This is the left wall of a quadcopter's lift-off wooden body. Measure x aft from its middle, heights from its lower edge, depth outward from its inner face. A 5 mm deck meets the inner face at heights 68 to 73, over a 10 mm square strip. Formers 3 mm thick stand at x ±60, heights 9 to 58. Body blocks 12 mm wide at x 14 and -112, and a frame block 22 mm wide at x 100, span heights 2.5 to 11.5; all of them and the formers reach 2 mm into the wall. A screw enters the frame block at height 7. Arms stand at x ±146.5. Round recesses of radius 108.6 mm clear ducts or propellers at x ±158; their axes lie 89.5 mm out at height 68.5 and lean 3 degrees, tops inward. The body is handled often and must be light. Make one.

A light wall with joints on its inner face and curved ends suits a routed board. I use cedar, 5 mm thick, because it holds glue and screws and weighs little.

Up to 25 mm high the wall is 292 mm long and stops 0.5 mm short of each arm. Above that it is cut back along the leaning cylinders. The hollowed ends stop at a 1 mm land, since a feather edge would break off.

Grooves 3.2 mm wide and 2 mm deep take the formers. The three block housings are open at the bottom with flared mouths, have 0.1 mm of play each side, and are relieved in the corners for the cutter. The frame block's screw gets a 2.7 mm hole.

Between the grooves I take out 2.5 mm over an area of 109 x 41 mm, which halves the weight there and leaves full wood round every joint. The outer top edge is rounded to 4 mm for handling.

The part in OpenSCAD (millimetres):

```openscad
/* Left side. */

$fn = 96;
eps = 0.01;

SIDES = [-1, 1];
ROTOR_X = 158;
ROTOR_Y = 162;
PAN_TOP = 35.5;
TAPPING_HOLE = 2.7;
PLANK = 5;
STRIP = 10;
DECK_TOP = 106;
DECK_HALF = 72.5;
DECK_Z = DECK_TOP - PLANK;
SIDE_Z = 33;
SIDE_HALF = 146;
STEP_H = 25;
SIDE_ROUND = 4;
SIDE_H = DECK_TOP - SIDE_Z;
SIDE_LAND = 1;  // the hollowed ends stop short of a feather edge
HOUSING = 2;  // depth of the housings for formers and blocks
FORMER_X = 60;
FORMER_T = 3;
FORMER_FOOT = 42;
BLOCK_L = 12;
BLOCK_H = 9;
BLOCK_XS = [-14, 112];  // clear of the motor wires, which the shell passes on its way down
BLOCK_PLAY = 0.2;
HOUSING_MOUTH = 1.5;
KEY_X = -100;  // a screw through each side
KEY_L = 22;
// deck and sides are hollowed from inside, since cedar is heavier than balsa
HOLLOW = 2.5;
HOLLOW_R = 8;
HOLLOW_RIM = 4;
GROOVE_W = FORMER_T + 0.2;
DUCT_D = 217;
DUCT_H = 60;
DUCT_Z = 101.5;
DUCT_TILT = 3;
SCALLOP_R = DUCT_D / 2 + 0.1;

// The middle of a duct's lower rim; its outer side rises.
module duct_place(side, end = 1) {
    translate([end * ROTOR_X, side * ROTOR_Y, DUCT_Z])
        rotate([side * DUCT_TILT, 0, 0])
            translate([0, 0, -DUCT_H / 2])
                children();
}

module hollow_outline(x0, y0, x1, y1) {
    translate([x0, y0])
        offset(r = HOLLOW_R) offset(delta = -HOLLOW_R)
            square([x1 - x0, y1 - y0]);
}

// Half the length of a side between its ducts, so far above its lower edge and out from its inner face.
function side_end(up, out) =
    let (centre = ROTOR_Y - (SIDE_Z + up - DUCT_Z) * tan(DUCT_TILT))
    ROTOR_X - sqrt(pow(SCALLOP_R, 2) - pow((centre - DECK_HALF - out) * cos(DUCT_TILT), 2));

// From the aircraft's frame to that of the right side, lying on its inner face.
module lay_side() {
    rotate([-90, 0, 0])
        translate([0, DECK_HALF, -SIDE_Z])
            children();
}

HOUSINGS = [
    for (x = BLOCK_XS) [x, BLOCK_L + BLOCK_PLAY],
    [KEY_X, KEY_L + BLOCK_PLAY]
];  // middle, width
HOUSING_H = PAN_TOP + BLOCK_H - SIDE_Z;
SIDE_SCREW_Z = PAN_TOP + BLOCK_H / 2;

// Open to the side's lower edge, with a flared mouth and a relief in each corner.
module housing_outline(width) {
    half = width / 2;
    mouth = half + HOUSING_MOUTH;
    polygon([
        [-mouth, -eps], [mouth, -eps], [mouth, 0],
        [half, HOUSING_MOUTH], [half, HOUSING_H],
        [-half, HOUSING_H], [-half, HOUSING_MOUTH], [-mouth, 0]
    ]);
    for (end = SIDES)
        translate([end * (half - GROOVE_W / 2), HOUSING_H])
            circle(GROOVE_W / 2);
}

module side_hollow() {
    half = FORMER_X - GROOVE_W / 2 - HOLLOW_RIM;
    hollow_outline(-half, HOUSING_H + GROOVE_W / 2 + HOLLOW_RIM, half, DECK_Z - STRIP - SIDE_Z);
}

module former_groove() {
    groove_foot = FORMER_FOOT - SIDE_Z;
    groove_top = DECK_Z - STRIP - SIDE_Z;
    hull()
        for (y = [groove_foot - 0.5, groove_top + 0.5])
            translate([0, y])
                circle(GROOVE_W / 2);
}

// The part above the step, its top edge rounded and its ends hollowed to the ducts.
module upper_part() {
    foot = side_end(STEP_H, SIDE_LAND);
    top = side_end(SIDE_H, SIDE_LAND);
    difference() {
        linear_extrude(PLANK)
            polygon([[-foot, STEP_H], [foot, STEP_H], [top, SIDE_H], [-top, SIDE_H]]);
        rotate([90, 0, 90])
            linear_extrude(2 * SIDE_HALF, center = true)
                translate([SIDE_H - SIDE_ROUND, PLANK - SIDE_ROUND])
                    difference() {
                        square(SIDE_ROUND + eps);
                        circle(SIDE_ROUND);
                    }
        for (end = SIDES)
            lay_side()
                duct_place(-1, end)
                    cylinder(r = SCALLOP_R, h = 4 * DUCT_H, center = true, $fn = 480);
    }
}

// The right one, lying on its inner face. The upper part's ends are hollowed to the ducts; the step below reaches the arms.
module make_side() {
    difference() {
        union() {
            upper_part();
            translate([-SIDE_HALF, 0, 0])
                cube([2 * SIDE_HALF, STEP_H, PLANK]);
        }

        // housings
        translate([0, 0, -eps])
            linear_extrude(HOUSING + eps) {
                for (end = SIDES)
                    translate([end * FORMER_X, 0])
                        former_groove();
                for (h = HOUSINGS)
                    translate([h[0], 0])
                        housing_outline(h[1]);
            }

        translate([0, 0, -eps])
            linear_extrude(HOLLOW + eps)
                side_hollow();

        translate([KEY_X, SIDE_SCREW_Z - SIDE_Z, -1])
            cylinder(d = TAPPING_HOLE, h = PLANK + 2);
    }
}

mirror([1, 0, 0])
    make_side();
```
